An underwater crawler trails one caster wheel under its tail. This bracket joins the swivel stem to the wheel's axle. Datum: the swivel axis is z, the floor is z = 0, and the wheel trails toward -y.

Requirements:
- The wheel is 165 in diameter, spans x = -31 to 31, and turns about a level axis at y = -23, z = 82.5. It comes off sideways for cleaning.
- Stem and axle each end in a flange, 40 across and 4 thick, with a 15.96 pilot, 6 long, and three M4 threads at radius 14.
- The axle's flange is seated at x = 36.
- The bracket swings freely through 360 degrees under a belly at z = 181, which is recessed to z = 182 over 42 mm round the swivel axis. From 17.5 mm ahead of that axis the belly curves down in an arc of radius 98.5.
- Up to 130 N upward from the floor.
- Drinking water; rinsed after use.
- 150 a year.

A fork with two legs would trap the wheel, so I use one leg. It is an L of 5052-H32 sheet, laser cut and bent once.

Height sets the thickness. Between the tyre's top at 165 and the belly at 181 there are 16 mm: an 8 mm plate from 169 to 177 leaves 4 mm below it and 4 above, which shrink to just over 2 where the belly curves down. The stem's 4 mm flange on top clears the recess by 1 mm. The bend has an inside radius of 12 mm, 1.5 times the thickness, to avoid cracks.

The wheel sits right under the swivel, so the leg's middle plane is 40 mm from the load. Bending is 130 x 40 / (49 x 8² / 6) = 10 MPa at the leg's top, and stays below 20 MPa across the axle's holes.

The leg is 49 mm wide at the top and slants back to a rounded end about 56 mm wide round the axle. Both seats have a 16 mm hole and three countersunk M4 holes. They are drilled after bending, so the bend's tolerance doesn't change the axle's height or trail. It still tilts the axle, whose flange lies on the leg: 1 degree lifts one edge of the 62 mm wide wheel by 1.1 mm, so the bend must be square within 1 degree.

The model, in FreeCAD:

```python
"""Caster bracket. The swivel axis is Z and the floor z = 0."""

import math
import FreeCAD as App
import Part
from FreeCAD import Vector

CLEAR = {1.6: 1.8, 2: 2.2, 2.5: 2.7, 3: 3.4, 4: 4.5, 5: 5.5, 6: 6.6}
WHEEL_D = 165
AXLE_Z = WHEEL_D / 2
TRAIL = 23
FORK_T, FORK_W, FORK_R, FORK_X, FORK_Z, FORK_END = 8, 49, 12, 36, 169, 28
STEM_D = 16
STEM_BOLTS = 14

X, Y, Z = Vector(1, 0, 0), Vector(0, 1, 0), Vector(0, 0, 1)


def polar(radius, count, start=0):
    return [(radius * math.cos(a), radius * math.sin(a)) for a in (math.radians(start + 360 * k / count) for k in range(count))]


def outline(points, x_dir, y_dir):
    """A face with straight edges through points; a third number rounds that corner."""
    corners = [x_dir * p[0] + y_dir * p[1] for p in points]
    stops = []
    for k, p in enumerate(points):
        here = corners[k]
        if len(p) < 3:
            stops.append((here, here, here))
            continue
        a = (corners[k - 1] - here).normalize()
        b = (corners[(k + 1) % len(corners)] - here).normalize()
        half_angle = a.getAngle(b) / 2
        back = p[2] / math.tan(half_angle)
        crest = here + (a + b).normalize() * (p[2] / math.sin(half_angle) - p[2])
        stops.append((here + a * back, crest, here + b * back))
    edges = []
    for p, a, b in zip(points, stops, stops[1:] + stops[:1]):
        if len(p) == 3:
            edges.append(Part.Arc(*a).toShape())
        if (a[2] - b[0]).Length > 1e-6:
            edges.append(Part.LineSegment(a[2], b[0]).toShape())
    return Part.Face(Part.Wire(edges))


def prism(face, direction, low, high):
    """A face drawn through the origin, from low to high along direction."""
    return face.translated(direction * low).extrude(direction * (high - low))


def plain(d, depth):
    return Part.makeCylinder(d / 2, depth, Vector(0, 0, 0), -Z)


def sunk(d, depth):
    """A clearance hole, countersunk for an ISO 10642 head."""
    r, head = CLEAR[d] / 2, 1.12 * d
    cone = Part.makeCone(head, r, head - r, Vector(0, 0, 0), -Z)
    shank = Part.makeCylinder(r, depth - (head - r), Vector(0, 0, r - head), -Z)
    return cone.fuse(shank)


def cut(piece, tool, plane, spots=((0, 0),)):
    """Takes a hole or pocket out of the piece, at each spot of a plane."""
    for x, y in spots:
        place = plane * App.Placement(Vector(x, y, 0), App.Rotation())
        piece = piece.cut(tool.transformed(place.toMatrix()))
    return piece


def under(z):
    """Looks down; its y runs against the piece's."""
    return App.Placement(Vector(0, 0, z), App.Rotation(X, 180))


# x along Y, y along Z, looking along X
FORK_AXLE = App.Placement(Vector(FORK_X + FORK_T, -TRAIL, AXLE_Z), App.Rotation(Vector(1, 1, 1), 120))

w, end, crown = FORK_W / 2, FORK_END * math.sqrt(2), FORK_Z + FORK_T

# The section of the bent sheet
sheet = [
    (-w, crown),
    (FORK_X + FORK_T, crown, FORK_R + FORK_T),
    (FORK_X + FORK_T, AXLE_Z - FORK_END),
    (FORK_X, AXLE_Z - FORK_END),
    (FORK_X, FORK_Z, FORK_R),
    (-w, FORK_Z),
]
side = [(w, crown), (-w, crown), (-w, AXLE_Z + end + TRAIL - w, 20), (-TRAIL - end, AXLE_Z, FORK_END - 0.1), (-TRAIL, AXLE_Z - end, FORK_END - 0.1), (w, AXLE_Z - end + TRAIL + w, 35)]
plan = [(-w, w, w - 0.1), (-w, -w, w - 0.1), (FORK_X - 5, -w), (FORK_X - 5, -80), (80, -80), (80, w)]

bracket = prism(outline(sheet, X, Z), Y, -80, 80)
bracket = bracket.common(prism(outline(side, Y, Z), X, -80, 80))
bracket = bracket.common(prism(outline(plan, X, Y), Z, 0, crown)).removeSplitter()
for plane in (under(FORK_Z), FORK_AXLE):
    bracket = cut(bracket, plain(STEM_D, FORK_T), plane)
    bracket = cut(bracket, sunk(4, FORK_T), plane, polar(STEM_BOLTS, 3, 180))

result = bracket.removeSplitter()
Part.show(result)
```
